A small indoor robot balances on two of these, so they must grip at once in both directions and still let it turn on the spot. Each is 65 mm in outside diameter, which sets the axle's height, and fits a rim 26 mm wide: at each face the rim has a lip 52 mm in diameter and 1.2 mm wide, then a seat of 48.4 mm diameter and 1.7 mm width, then a 50 mm barrel that carries a foam ring 20 mm wide and 5 mm thick. The tyre is glued to the rim. Each wheel bears 24 N steadily and 55 N for a moment, and drives with up to 12 N at the floor; 6,000 a year.

Grip decides the material: natural rubber, compression moulded. Two side plates and four tread segments form the outside, because the tread can't be drawn off sideways.

The inside is hollowed to 60 mm diameter for the foam, which carries the load, so the rubber under the grooves can be 1.3 mm thin. The sidewalls are 2.8 mm and leave 20.4 mm for the ring. Each bead hooks in behind the rim's lip, 1.6 mm thick in a 1.7 mm groove. It has the seat's own diameter and so doesn't grip by stretch; the glue keeps the tyre from slipping round under drive. To leave the mould's core, the 48.4 mm bead must stretch over 60 mm, or 24 %, which this rubber allows.

The tread is 1.2 mm deep with 24 pitches. Hooked blocks interlock across the middle, so there is always rubber on the floor, and sipes give them edges. The crown is flat over only 15 mm and the shoulders fall away by 2.1 mm, which lessens scrubbing when the robot turns on the spot.

CAD program (build123d, mm):

```python
"""Tyre."""

from math import cos, radians, sin
from build123d import *

SIDES = (-1, 1)
TYRE_D = 65
TYRE_W = 26
CROWN_W, SHOULDER, SHOULDER_DROP, TREAD_DEPTH, TREAD_PITCHES = 15, 3.2, 2.1, 1.2, 24
SIDEWALL, TYRE_ROOM_D = 2.8, 60
HOOK_BLOCK = [(-1.9, 0.45), (3.4, 0.45), (5.7, -4.8), (7.5, -1.1), (5.7, 3.8), (-2.4, 3.8)]
HOOK_SIPE = [(-0.7, 1.7), (4.2, 1.7), (5.3, -1)]
SHOULDER_BLOCK = [(15, -3.3), (8.4, -3.7), (6.7, 1.2), (8.1, 3.7), (15, 3.3)]
SHOULDER_SIPES = [[(16, -1.5), (9.8, -1.5), (8.8, 0.9), (9.3, 1.6), (16, 1.6)], [(10.5, -0.4), (14, -0.4)]]
SHOULDER_STAGGER, SHOULDER_LEAN = 5.4, 10  # degrees
HOOK_R, SHOULDER_R, SIPE_W, SIPE_R = 0.9, 1.2, 0.8, 0.5
RIM_D = 52
RIM_LIP = 1.2
BEAD_D = 48.4


def polar(radius, angle, centre=(0, 0)):
    return centre[0] + radius * cos(radians(angle)), centre[1] + radius * sin(radians(angle))


def tread_block(outline, corner, sipes):
    """A block of the tread with round corners, less its sipes, which are given by their inner edges."""
    with BuildSketch(mode=Mode.PRIVATE) as block:
        Polygon(*outline, align=None)
        fillet(block.vertices(), corner)
        for way in sipes:
            with BuildLine(mode=Mode.PRIVATE) as sipe:
                FilletPolyline(*way, radius=SIPE_R) if len(way) > 2 else Line(*way)
            add(Face(sipe.wire().offset_2d(SIPE_W, side=Side.LEFT)), mode=Mode.SUBTRACT)
    return block.sketch


radius, middle = TYRE_D / 2, TYRE_W / 2
crown = (TYRE_W - CROWN_W) / 2
floor = radius - TREAD_DEPTH
wall_top = radius - 3.5
blocks = [(tread_block(HOOK_BLOCK, HOOK_R, [HOOK_SIPE]), 0, 0), (tread_block(SHOULDER_BLOCK, SHOULDER_R, SHOULDER_SIPES), SHOULDER_STAGGER, SHOULDER_LEAN)]
with BuildPart() as pitch:
    for s in SIDES:
        for block, stagger, lean in blocks:
            with BuildSketch(Plane((*polar(radius + 0.2, -s * stagger), middle), x_dir=(0, 0, s), z_dir=(*polar(1, -s * stagger), 0))):
                add(block)
            extrude(amount=5, dir=(*polar(-cos(radians(lean)), -s * stagger), -s * sin(radians(lean))))
    with BuildSketch(Plane.XZ.rotated((0, 0, 180))):  # the tread's crown and shoulders
        with BuildLine():
            root = [(radius - SHOULDER_DROP, 0.4), (wall_top, 0.4), (floor - 0.6, SIDEWALL - 0.3)]
            Polyline(*root, *[(r, TYRE_W - z) for r, z in root[::-1]])
            TangentArc((radius, crown), root[0], tangent=(0, -1))
            Line((radius, crown), (radius, TYRE_W - crown))
            TangentArc((radius, TYRE_W - crown), (radius - SHOULDER_DROP, TYRE_W - 0.4), tangent=(0, 1))
        make_face()
    revolve(axis=Axis.Z, mode=Mode.INTERSECT)
with BuildPart() as tyre:
    with BuildSketch(Plane.XZ):  # carcass and beads
        with BuildLine():
            bead = [(wall_top, 0), (RIM_D / 2 + 0.1, 0), (RIM_D / 2 + 0.1, RIM_LIP), (BEAD_D / 2, RIM_LIP)]
            Polyline(*bead, *[(r, TYRE_W - z) for r, z in bead[::-1]])
            RadiusArc((wall_top, 0), (floor, SHOULDER), -4)
            Line((floor, SHOULDER), (floor, TYRE_W - SHOULDER))
            RadiusArc((floor, TYRE_W - SHOULDER), (wall_top, TYRE_W), -4)
        make_face()
        with Locations((TYRE_ROOM_D / 2, middle)):  # room for the foam
            RectangleRounded(TYRE_ROOM_D / 2, TYRE_W - 2 * SIDEWALL, 0.6, align=(Align.MAX, Align.CENTER), mode=Mode.SUBTRACT)
    revolve(axis=Axis.Z)
    add([pitch.part.rotate(Axis.Z, 360 * k / TREAD_PITCHES, transform=True) for k in range(TREAD_PITCHES)])

result = tyre.part
```
